This is the bottom plate of a 160 kg indoor robot with two sprung drive wheels and four casters. Ten are needed a year. Datum: mid-plane x = 0, y rearward, underside z = 0.

- Casters below at (±268, −305) and (±268, 333): M6 on 56 × 44.
- Posts above at (±208, −215) and (±208, 243), one M8 each; they tie the plate to a deck 216 higher.
- Battery above, 24 kg: M6 at (±173, −286) and (±173, −70).
- Drives at x = ±260. Pivot block below: M6 on 45 × 34 round y −216. At y −110 a 38 mm spring passes through, between two M8 studs 64 apart. Caliper above: M6 on 66 × 26 round y 150.
- Axle at y 14, z −10, moving 20 up and down. Motors, 80 across, reach in to x ±50. Tyres, 180 across, start at x ±280.
- The swing arms, x ±250 to ±270, stop against the underside at y −50.
- Light units need twenty M4 threads.
- Leads pass down through grommets in 20 mm holes at (±204, 300), and the drip tray's drain, 14 across, at (−100, 342).

The plate must carry the casters and let two moving drives pass through it. I laser-cut it from 6 mm mild steel, 610 × 718, and powder-coat it. Six millimetres give an M6 thread six full pitches, so casters, battery and calipers screw straight in without nuts.

The motor slots are 96 wide, 8 clear on each side of the motor, and end at x ±45. The wheel slots are 190 long for a 180 tyre. A slot 128 long for the swing arm ends at y −50, so the plate's edge there is the stop for the wheel's rise. The springs pass through 46 mm holes.

These cuts leave a neck 90 wide between the front and rear halves. Alone it would bend easily, so the plate relies on the four posts and the deck. The posts get 9 mm clearance holes, and all cut corners have a 6 mm radius.

The part in CadQuery (millimetres):

```python
"""Chassis plate."""

import cadquery as cq

AXLE_Y = 14
WHEEL_R = 90
WHEEL_X = 280
CHASSIS_T, CHASSIS = 6, (610, 718)
LOWER_POSTS = [(x, AXLE_Y + y) for x in (-208, 208) for y in (-229, 229)]
CASTERS = [(x, AXLE_Y + y) for x in (-268, 268) for y in (-319, 319)]
CASTER_HOLES = (56, 44)
SWING_X = 250
SWING_T = 20
PIVOT = (-216, 76)
BUMP_Y = -50
BUSH_L = 30
CHEEK = 14
PIVOT_PLAY = 0.5
GEARBOX_D = 80
SPRING_Y = -110
SPRING_HOLE = 46
SPRING_POSTS = 64
LOCK_Y = 150
LOCK_HOLES = (66, 26)
BATTERY, BATTERY_Y = (330, 232, 178), -178
TANK = (240, 208, 164)
TANK_AT = (40, 196)
TANK_BOSS = 7
TRAY_X = 185
DRAIN = (-100, 342)
DRAIN_D = 14
CHASSIS_TABS = {-1: (224, -335), 1: (224, 345)}
CLEAR = {6: 6.6, 8: 9}


def corners(width, height, x=0, y=0):
    return [(x + u * width / 2, y + v * height / 2) for u, v in ((-1, -1), (1, -1), (1, 1), (-1, 1))]


def both(points):
    return [(side * x, y) for x, y in points for side in (-1, 1)]


EAR = 14
UNITS = {  # place, turn, length, width, height, thread and count of its screws
    "Battery": ((0, BATTERY_Y), 0, *BATTERY, 6, 4),
    "Charge diodes": ((0, AXLE_Y), 90, 60, 44, 24, 4, 2),
    "Pump": ((-128, 232), -90, 120, 56, 62, 4, 2),
    "Spray valve": ((-138, 108), 0, 44, 30, 58, 4, 2),
    "Floor lamp": ((0, 296), 0, 330, 64, 28, 4, 4),
}
TRAY_EARS = [(TRAY_X - 9, y) for y in (112, 204)]
STRAP_AT = (TANK_AT[0], TANK_AT[1] + TANK[1] / 2 + TANK_BOSS)
STRAP_HOLES = [(0, 16), (0, 34)]
STRAP_SCREWS = [(STRAP_AT[0] + x, STRAP_AT[1] + y) for x, y in STRAP_HOLES]
CONTACT_SCREWS, BELLY_HOLES = both([(45, 348)]), both([(204, 300)])
ROUND_WAY = 20
PIVOT_X = SWING_X + SWING_T / 2
PIVOT_SCREWS = corners(BUSH_L + 2 * PIVOT_PLAY + CHEEK, 34, 0, PIVOT[0])
POST_HOLES, LOCK_SCREWS = both([(SPRING_POSTS / 2, 0)]), corners(*LOCK_HOLES, 0, LOCK_Y)


def unit_ears(name):
    length, width, _, _, count = UNITS[name][2:]
    return corners(length + EAR + 2, width - 16)[::4 // count]


def unit_taps():
    """The threads that the units need: x, y, diameter."""
    taps = []
    for name, ((x, y), turn, _, _, _, thread, _) in UNITS.items():
        place = cq.Location((x, y, 0), (0, 0, 1), turn)
        for ear in unit_ears(name):
            at = (place * cq.Location((*ear, 0))).toTuple()[0]
            taps.append((at[0], at[1], thread))
    return taps


CHASSIS_TAPS = [
    *unit_taps(),
    *((*p, 6) for c in CASTERS for p in corners(*CASTER_HOLES, *c)),
    *((*p, 8) for p in both([(PIVOT_X + x, SPRING_Y) for x, _ in POST_HOLES])),
    *((*p, 6) for p in both([(PIVOT_X + x, y) for x, y in LOCK_SCREWS])),
    *((*p, 4) for p in [*both(CHASSIS_TABS.values()), *TRAY_EARS, *CONTACT_SCREWS, *STRAP_SCREWS]),
]


def holes(plate, points, d):
    return plate.cut(cq.Workplane("XY").pushPoints(points).circle(d / 2).extrude(CHASSIS_T))


def notches(x, width, height):
    return cq.Workplane("XY").pushPoints(both([(x, AXLE_Y)])).rect(width, height).extrude(CHASSIS_T)


def make_chassis():
    plate = (
        cq.Workplane("XY")
        .center(0, AXLE_Y)
        .rect(*CHASSIS)
        .extrude(CHASSIS_T)
        .cut(notches(245, 400, GEARBOX_D + 16))
        .cut(notches(SWING_X + 20, 100, 2 * (AXLE_Y - BUMP_Y)))
        .cut(notches(WHEEL_X + 47, 100, 2 * WHEEL_R + 10))
        .edges("|Z")
        .fillet(6)
    )
    for d in (4, 6, 8):
        plate = holes(plate, [tap[:2] for tap in CHASSIS_TAPS if tap[2] == d], d)
    plate = holes(plate, LOWER_POSTS, CLEAR[8])
    plate = holes(plate, both([(PIVOT_X + x, y) for x, y in PIVOT_SCREWS]), CLEAR[6])
    plate = holes(plate, both([(PIVOT_X, SPRING_Y)]), SPRING_HOLE)
    plate = holes(plate, BELLY_HOLES, ROUND_WAY)
    return holes(plate, [DRAIN], DRAIN_D + 2)


result = make_chassis()
```
